This column carries a robot's electronics head and houses sensors and switchgear. Datum: the middle of its front face, at the foot; x runs to the robot's left.

It stands on a base plate; the head's floor plate is 386 mm up. The head weighs 80 N, acting 100 mm behind the front face. Tray panels leave 274 mm of width.

Looking forward: a camera, glass 157 × 20, 39 mm up, on standoffs 184 mm apart; two range sensors, faces 13 × 31, at ±97 and 100 mm up, with M3 threads at ±116, 27 mm apart in height.

Four switchgear units go inside, with M4 fixings at (26, 189), (104, 189), (33, 299), (97, 299), (−100, 309), (−30, 309), (−104, 199) and (0, 199).

On the left flank, 29.5 mm back: a 22 mm switch neck at 119 and a 16 mm socket neck at 81.

Two gasketed doors close the rear, 49 mm back, with M4 screws at ±122, at 29, 119, 177 and 357. Four separate sills, 22 mm high, are welded in between the column's sides to carry the gasket across; each has a nut for one more door screw at x = 0, at 11, 137, 159 and 375.

Wet; 50 a year.

I make the column one lipped channel: 270 mm wide, 49 mm deep and 386 mm high, in 2 mm 5052. A laser cuts every opening in the flat, so sensors and switchgear line up without a drilling jig. The lips are bent first, then the flanks. Base and head plates are welded to its ends, and the whole is powder coated.

The front web does two jobs: sensors look out through its lower part, and switchgear hangs behind the upper part. All this gear screws into clinch nuts and standoffs pressed into the sheet, except the range sensors, whose own threads take screws through 3.4 mm holes.

The lips turn inward by 22 mm. They give the doors' gasket a flat seat and hold eight clinch nuts for their screws. They also stiffen the open side. Even across the camera's slot, the head's offset weight bends the channel with only about 1 MPa, so handling and the pressed nuts decide the 2 mm.

The outside width leaves 2 mm to each tray panel.

The openings leave 0.5 mm all round the camera's glass and the range sensors' faces. Left open, these three gaps would let spray reach the switchgear in spite of the gasketed doors. I therefore call on the assembly drawing for neutral-cure silicone, which doesn't attack aluminium, to fill each gap all round when the sensors are fitted. It is wiped off the glass and the sensors' faces while wet, and cures for a day before the robot sprays. A sensor that is changed later has to be cut free and sealed afresh.

CAD program (build123d, mm):

```python
"""Column. About the foot of its front face. The web carries the sensors below and the switchgear above."""

from build123d import *

CLEAR = {3: 3.4, 4: 4.5, 5: 5.5, 6: 6.6, 8: 9}  # ISO 273 medium
CLINCH = {3: (4.2, 6.3, 1.5), 4: (5.4, 7.9, 2), 6: (8.7, 11, 4)}  # hole, body, height
THIN = 2
THICK = 3
TUBE = 25
FRAME_Z = 300
DECK_Z = FRAME_Z + TUBE + THICK  # top face
TRAY_FRONT = -366
CABINET_Z = 720
COLUMN_HALF, COLUMN_Y, COLUMN_LIP = 135, -415, 22
COLUMN_Z = DECK_Z + THICK
COLUMN_H = CABINET_Z - THICK - COLUMN_Z
SWITCH_Y = -385.5
ISOLATOR_Z = 450
CHARGE_Z = 412
ISOLATOR_D = 22
CHARGE_D = 16
CAMERA_SLOT, CAMERA_Z, CAMERA_SCREWS = (158, 21), 370, 184  # this slot and the rangers' leave 0.5 all round, filled with silicone at assembly
RANGER_SLOT, RANGER_X, RANGER_Z, RANGER_SCREW_X, RANGER_SCREWS = (14, 32), 97, 431, 19, 27
DOOR_SCREW_X = 122
DOOR_SCREW_IN = 29
DOOR_SPLIT_Z = 479
DOOR_ZS = [(COLUMN_Z, DOOR_SPLIT_Z), (DOOR_SPLIT_Z, COLUMN_Z + COLUMN_H)]
SWITCHGEAR = {"Fuse holder": (65, 520, 64, 26, 24), "Contactor": (65, 630, 50, 46, 38), "Converter": (-65, 640, 56, 60, 24), "Terminal box": (-52, 530, 90, 28, 24)}  # x, z, width, height, depth
EAR = 7  # a unit's screws stand this far outside its case
CUT = Mode.SUBTRACT


def disc(d, z0, z1, mode=Mode.ADD):
    """A cylinder from z0 to z1 at each current location."""
    with Locations((0, 0, (z0 + z1) / 2)):
        Cylinder(d / 2, abs(z1 - z0), mode=mode)


def facing(origin, way, across=None):
    """A location whose z points this way."""
    return Location(Plane(origin, x_dir=across, z_dir=way))


def corners(pitch, about=(0, 0)):
    return [(about[0] + i * pitch[0] / 2, about[1] + j * pitch[1] / 2) for i in (-1, 1) for j in (-1, 1)]


def outline(points, radius=0, plane=Plane.XY):
    """A polygon with one radius for all corners, or one for each."""
    radii = radius if isinstance(radius, list) else [radius] * len(points)
    area = sum(a[0] * b[1] - a[1] * b[0] for a, b in zip(points, [*points[1:], points[0]]))
    with BuildSketch(plane) as sketch:
        Polygon(*(points if area > 0 else points[::-1]), align=None)
        for point, r in zip(points, radii):
            if r:
                fillet(sketch.vertices().sort_by_distance((*point, 0))[0], r)
    return sketch.sketch


def beside(points, t):
    """The line that runs t to the left of this one."""
    lefts = [(Vector(b) - Vector(a)).normalized().rotate(Axis.Z, 90) for a, b in zip(points, points[1:])]
    return [tuple(Vector(p) + (a + b) * (t / (1 + a.dot(b))))[:2] for p, a, b in zip(points, [lefts[0], *lefts], [*lefts, lefts[-1]])]


def folded(points, t, plane):
    """The section of a bent sheet that lies left of the line, with an inside radius of one thickness."""
    turns = [(Vector(b) - Vector(a)).cross(Vector(c) - Vector(b)).Z > 0 for a, b, c in zip(points, points[1:], points[2:])]
    near, far = ([0, *(2 * t if left == outer else t for left in turns), 0] for outer in (True, False))
    return outline([*points, *beside(points, t)[::-1]], near + far[::-1], plane)


X = Vector(1, 0, 0)
Y = Vector(0, 1, 0)
SWITCHGEAR_SCREWS = [(x + s * (w / 2 + EAR), z) for x, z, w, _, _ in SWITCHGEAR.values() for s in (-1, 1)]
RANGER_HOLES = corners((2 * (RANGER_X + RANGER_SCREW_X), RANGER_SCREWS), (0, RANGER_Z))
SILL_ZS = [z for foot, head in DOOR_ZS for z in (foot + COLUMN_LIP / 2, head - COLUMN_LIP / 2)]
DOOR_SCREWS = [(s * DOOR_SCREW_X, z) for s in (-1, 1) for foot, head in DOOR_ZS for z in (foot + DOOR_SCREW_IN, head - DOOR_SCREW_IN)] + [(0, z) for z in SILL_ZS]

depth = TRAY_FRONT - COLUMN_Y
half = [(COLUMN_HALF, 0), (COLUMN_HALF, depth), (COLUMN_HALF - COLUMN_LIP, depth)]
with BuildPart() as column:
    extrude(folded([(-x, y) for x, y in half[::-1]] + half, THIN, Plane.XY), COLUMN_H)
    with BuildSketch(Plane.XZ.shift_origin((0, 0, -COLUMN_Z))):
        with Locations((0, CAMERA_Z)):
            SlotOverall(*CAMERA_SLOT)
            with GridLocations(CAMERA_SCREWS, 0, 2, 1):
                Circle(CLINCH[3][0] / 2)
        with Locations((-RANGER_X, RANGER_Z), (RANGER_X, RANGER_Z)):
            RectangleRounded(*RANGER_SLOT, 4)
        with Locations(RANGER_HOLES):
            Circle(CLEAR[3] / 2)
        with Locations(SWITCHGEAR_SCREWS):
            Circle(CLINCH[4][0] / 2)
    extrude(amount=-THIN, mode=CUT)
    with Locations([facing((x, depth, z - COLUMN_Z), -Y) for x, z in DOOR_SCREWS]):
        disc(CLINCH[4][0], 0, THIN, CUT)
    for z, d in ((ISOLATOR_Z, ISOLATOR_D), (CHARGE_Z, CHARGE_D)):
        with Locations(facing((COLUMN_HALF, SWITCH_Y - COLUMN_Y, z - COLUMN_Z), -X)):
            disc(d + 0.2, 0, THIN, CUT)

result = column.part
```
